This part closes the belly under the right wheel's swing arm and carries the arm's pivot, so that arm and cover come out together. Measure x outward from the robot's centre plane, y rearward from the pivot, z from the floor; the pivot is at z 28.

- Arm journals: 16 mm at x 86.1 to 89.6, and 30.4 mm at x 124.7 to 128.5. A shoulder at x 101.4 faces outward. The motor cap between them reaches down to z 12.8.
- A housing holds the journals' upper halves. Its underside is at z 44, with 2.2 mm screws at (121, -16.4) and (94, 18.3) and 2.1 mm peg holes at (105, -16.4) and (102, 18.3).
- Belly recess: z 10 to 12, from x 80.7, y -20.4 to 23.9. Outward it ends at the belly's edge: at z 10 a round of radius 152.5 about the robot's centre, 46.5 behind the pivot, cut off at x 148; the edge leans out 10° up to z 14.3, where the chassis steps out over the bumper and takes the third screw. Above the recess the chassis is open from x 88.9, y -19.4 to 22, and from x 82.5 between y -11.6 and 11.6. At the plate the tyre needs x above 105, y above 14.5; at the pivot's height only y above 18.8.
- Chassis screws, 2.9 mm: (86, -15) and (86, 17.5) on faces at z 14.3; (147.5, -1.2) at z 18.8.

The arm swings 28°. Spring and drive together push up to 34 N horizontally. Yearly need: 60,000.

The pivot is split at its own height. Each saddle is then an open half-round that a mould draws straight, and the arm drops in from above.

The saddles are 3.1 mm thick at the foot and, with their draft, 2.8 mm at the pivot's height, with 0.12 mm radial clearance. Even if the smaller one took all the load, its half-round meets a horizontal push with only 8 mm of height and would see 34 / (2.8 × 8) = 1.5 MPa. At 28° of slow swing, plain ABS will do without bushes. A 1.6 mm rib stands 0.3 mm from the arm's shoulder and takes its outward thrust.

Four posts rise to z 44, two for screws and two with locating pegs. Ribs join them in pairs, because posts about 4 mm thick and 32 tall would bend alone.

The 2 mm plate lies flush in the belly and is cut away round the tyre. Two cups sink the inner screws. The third screw sits in a raised ear beyond the arm. Injection moulding makes all this one piece.

The part in CadQuery (millimetres):

```python
"""Right wheel cover. Here y counts from the robot's centre, 46.5 mm behind the pivot; the left cover is drawn at +x and mirrored, so the right one lies at -x."""

import math
import cadquery as cq

DRAFT = 1
TALL_DRAFT = 0.55  # upright walls lean for the mould
CLEAR = 3.3
HEAD = 6.2
S_PILOT = 1.75
S_BOSS = 4.6
R_BELLY, BELLY_FLAT, BELLY_SLOPE = 153.3, 148.8, 10
Z_BELLY = 10
Z_LEDGE = 14.3
LID_T, Z_CUP = 2, Z_LEDGE  # covers flush with the belly, and the cups for their screw heads
CAN_D = 27.7
CAN_L = 32.6
PIVOT_Y = -46.5
PIVOT_Z = 28
ARM_X = 128.5
WELL_X = (105, 132, 145)
WELL_FRONT = -32
COVER_X, COVER_Y = 81, (-66.5, -23)
COVER_SCREWS, EAR_SCREW, Z_EAR = [(86, -61.5), (86, -29)], (147.5, -47.7), (16.8, 18.8)
CRADLE_Y = (-65.2, -29.3)
INNER_SADDLE = (86.2, 89.3)
OUTER_SADDLE = (125.1, 128.2)
STUB_D = 16
COLLAR_D = 30.4
HOUSING_SCREWS = [(121, -62.9), (94, -28.2)]
HOUSING_PEGS = [(105, -62.9), (102, -28.2)]
Z_HOUSING = (44, 46)
CAP_MOUTH = 5.5 - CAN_L


def tan(degrees):
    return math.tan(math.radians(degrees))


def block(x0, x1, y0, y1, z0, z1, draft=DRAFT):
    """An oblong at z0, narrowing by the draft toward z1."""
    base = cq.Workplane("XY", origin=((x0 + x1) / 2, (y0 + y1) / 2, z0))
    return base.rect(x1 - x0, y1 - y0).extrude(z1 - z0, taper=draft)


def peg(d, z0, z1, at=(0, 0), draft=DRAFT):
    """A round of diameter d at z0, narrowing by the draft toward z1."""
    high = abs(z1 - z0)
    cone = cq.Solid.makeCone(d / 2, d / 2 - high * tan(draft), high, cq.Vector(*at, z0), cq.Vector(0, 0, z1 - z0))
    return cq.Workplane(obj=cone)


def rod(d, z0, z1, at=(0, 0)):
    return cq.Workplane("XY", origin=(*at, z0)).circle(d / 2).extrude(z1 - z0)


def pilot(d, mouth, floor, at):
    """A cored hole for a tapping screw, of diameter d halfway along the thread."""
    return peg(d + 0.08, mouth, floor, at, TALL_DRAFT)


def boss(d, foot, top, at):
    """A screw boss of diameter d at its top."""
    return peg(d + 2 * abs(top - foot) * tan(TALL_DRAFT), foot, top, at, TALL_DRAFT)


def bore(radius, x0, x1):
    """A round on the axis of the pivot, from x0 to x1."""
    return cq.Workplane(obj=cq.Solid.makeCylinder(radius, x1 - x0, cq.Vector(x0, PIVOT_Y, PIVOT_Z), cq.Vector(1, 0, 0)))


def make_left_wheel_cover():
    """The wheel module's cradle: the cover in the belly, with the lower halves of the arm's bearings and the posts for the housing."""
    top, (front, rear) = Z_BELLY + LID_T, CRADLE_Y
    foot = top - 0.5
    ear_x, ear_y = EAR_SCREW

    # the belly's sloping rim
    flank = BELLY_FLAT - (Z_LEDGE - Z_BELLY) * tan(BELLY_SLOPE)
    rim = peg(2 * R_BELLY, Z_LEDGE, Z_BELLY, draft=BELLY_SLOPE).intersect(
        cq.Workplane("XZ")
        .polyline([(0, Z_BELLY), (flank, Z_BELLY), (BELLY_FLAT, Z_LEDGE), (0, Z_LEDGE)])
        .close()
        .extrude(200, both=True)
    )

    # the plate, cut back round the wheel well
    outline = (
        cq.Sketch()
        .polygon([
            (COVER_X, COVER_Y[0]), (170, COVER_Y[0]), (170, WELL_FRONT), (WELL_X[0], WELL_FRONT),
            (WELL_X[0], COVER_Y[1]), (COVER_X, COVER_Y[1]), (COVER_X, COVER_Y[0]),
        ])
        .vertices("<X")
        .fillet(4)
    )
    cover = (
        cq.Workplane("XY", origin=(0, 0, top))
        .placeSketch(outline)
        .extrude(LID_T, taper=DRAFT)
        .mirror("XY", (0, 0, top))
        .intersect(rim)
    )
    for at in COVER_SCREWS:
        cover = cover.union(peg(HEAD + 2.6, Z_BELLY + 1, Z_CUP, at))

    # the tongue that takes the outer screw
    ear = (
        cq.Workplane("XY", origin=(ear_x, ear_y + 5.5 / 2, foot))
        .slot2D(5.5 + 2 * 3.7, 2 * 3.7, 90)
        .extrude(Z_EAR[1] - foot, taper=DRAFT)
        .intersect(rim.union(block(130, 160, -60, -30, Z_LEDGE, 20, 0)))
    )
    r, head_room = 3.7 + 0.3, HEAD / 2 + 0.2
    ear_pocket = (
        cq.Workplane("XY", origin=(ear_x, ear_y, 9))
        .moveTo(r, 0)
        .lineTo(r, head_room)
        .lineTo(-r, head_room)
        .lineTo(-r, 0)
        .threePointArc((0, -r), (r, 0))
        .close()
        .extrude(Z_EAR[0] - 9, taper=DRAFT)
    )
    cover = cover.union(ear).cut(ear_pocket).cut(rod(CLEAR, Z_EAR[0], Z_EAR[1], EAR_SCREW))

    # saddles, a rib that takes the arm's thrust, walls and posts
    horn = (
        cq.Workplane("YZ", origin=(120, 0, 0))
        .polyline([(-70, top - 1), (WELL_FRONT - 0.2, top - 1), (WELL_FRONT, top), (rear - 0.2, PIVOT_Z), (-70, PIVOT_Z)])
        .close()
        .extrude(15)
    )  # it leans back, clear of the dropped tyre
    mouth = ARM_X + CAP_MOUTH + 0.3
    cover = (
        cover
        .union(block(*INNER_SADDLE, PIVOT_Y - 11.2, PIVOT_Y + 11.2, foot, PIVOT_Z, TALL_DRAFT))
        .union(block(*OUTER_SADDLE, front, rear + 1, foot, PIVOT_Z, TALL_DRAFT).intersect(horn))
        .union(
            block(mouth, mouth + 1.6, PIVOT_Y - 13, PIVOT_Y + 13, foot, PIVOT_Z - 9)
            .cut(bore(CAN_D / 2 + 0.35, 90, 110))
        )
    )
    for x0, x1, y, z in (
        (92, OUTER_SADDLE[0] + 1, front + 1.2, PIVOT_Z - 0.5),
        (HOUSING_PEGS[0][0], HOUSING_SCREWS[0][0], front + 1.2, Z_HOUSING[0] - 0.5),
        (HOUSING_SCREWS[1][0], HOUSING_PEGS[1][0], HOUSING_PEGS[1][1], Z_HOUSING[0] - 0.5),
    ):
        cover = cover.union(block(x0, x1, y - 0.9, y + 0.9, foot, z, TALL_DRAFT))
    for at in HOUSING_SCREWS:
        cover = cover.union(boss(S_BOSS - 0.2, foot, Z_HOUSING[0], at))
    for at in HOUSING_PEGS:
        cover = cover.union(boss(3.4, foot, Z_HOUSING[0], at)).union(peg(2, Z_HOUSING[0], Z_HOUSING[1], at, 4))

    # the bearings in which the wheel arm swings
    for d, (x0, x1) in ((STUB_D, INNER_SADDLE), (COLLAR_D, OUTER_SADDLE)):
        cover = cover.cut(bore(d / 2 + 0.12, x0 - 1, x1 + 1))
    for at in COVER_SCREWS:
        cover = cover.cut(peg(HEAD, Z_BELLY - 1, Z_CUP - 1.5, at)).cut(rod(CLEAR, Z_BELLY, Z_CUP + 1, at))
    for at in HOUSING_SCREWS:
        cover = cover.cut(pilot(S_PILOT, Z_HOUSING[0], Z_HOUSING[0] - 6, at))
    return cover


result = make_left_wheel_cover().mirror("YZ")
```
